Background: a pallet stacker has a small platform for its rider, which springs up against the truck when nobody stands on it. This part is the plate underfoot. Distances are from the hinge axis, outward, and from the platform's middle.

- A rider of up to 130 kg, possibly on one heel.
- Three 8 mm ribs run outward beneath it, at the middle and 115 mm either side. A rim follows its edge underneath on three sides, and a brace runs from each outer rib to the rim's side.
- The platform turns between cheeks 450 mm apart.
- Standing room is wanted to about 290 mm from the hinge.
- A rubber mat covers the top.
- The rider must be able to pull the folded platform down with a finger from the ribs' side.
- 150 a year, used indoors.

Ribs and rim give the platform its stiffness, so the tread only has to span between them. I chose 4.76 mm S235, laser-cut. A heel on a 100 mm strip midway between two ribs gives 1,275 N x 107 / 4 over 100 x 4.76² / 6, about 90 MPa, well under yield.

The plate is 440 mm wide, which leaves 5 mm to each cheek. It runs from 15 mm behind the hinge axis to 290 mm in front. The outer corners have an 80 mm radius, so the rim can be rolled round them in one strip and no sharp corner meets a shin.

The finger hole is 28 mm across, 252 mm from the hinge, where less force turns the platform than nearer the hinge. It lies 88 mm off the middle, between two ribs, so a finger can hook behind the plate.

The part in build123d (millimetres):

```python
"""Tread, drawn upright, as when folded: y from the platform's middle, z outward from the hinge axis.
The top face is at x = 0, the ribs' side at x = T5, and the hinge axis at x = 38."""

from build123d import *

CUT = Mode.SUBTRACT
T5 = 4.76
TREAD_HALF = 220
TREAD_REACH = 290
TREAD_TAIL = -15
TREAD_R = 80
FINGER_HOLE, FINGER_HOLE_D = (88, 252), 28


def at_x(x):
    """Sketch plane across x, with coordinates (y, z)."""
    return Plane.YZ.offset(x)


def outline(*corners, mode=Mode.ADD):
    """Adds a closed outline to the open sketch. A corner is (u, v) or (u, v, radius)."""
    area = sum(a[0] * b[1] - b[0] * a[1] for a, b in zip(corners, corners[1:] + corners[:1]))
    with BuildSketch() as figure:
        Polygon(*[c[:2] for c in corners[::1 if area > 0 else -1]], align=None)
        for u, v, *radius in corners:
            if radius and radius[0]:
                fillet(figure.vertices().sort_by_distance((u, v, 0))[0], radius[0])
    add(figure.sketch, mode=mode)


def mirrored(*half):
    """The corners of an outline that is symmetric about u = 0."""
    return [*half, *[(-u, *rest) for u, *rest in reversed(half)]]


def holes(spots, d):
    with Locations(*spots):
        Circle(d / 2, mode=CUT)


def tread_outline(inset):
    outline(*mirrored((TREAD_HALF - inset, TREAD_TAIL + inset, 5), (TREAD_HALF - inset, TREAD_REACH - inset, TREAD_R - inset)))
    holes([FINGER_HOLE], FINGER_HOLE_D)


with BuildPart() as tread:
    with BuildSketch(at_x(0)):
        tread_outline(0)
    extrude(amount=T5)

result = tread.part
```
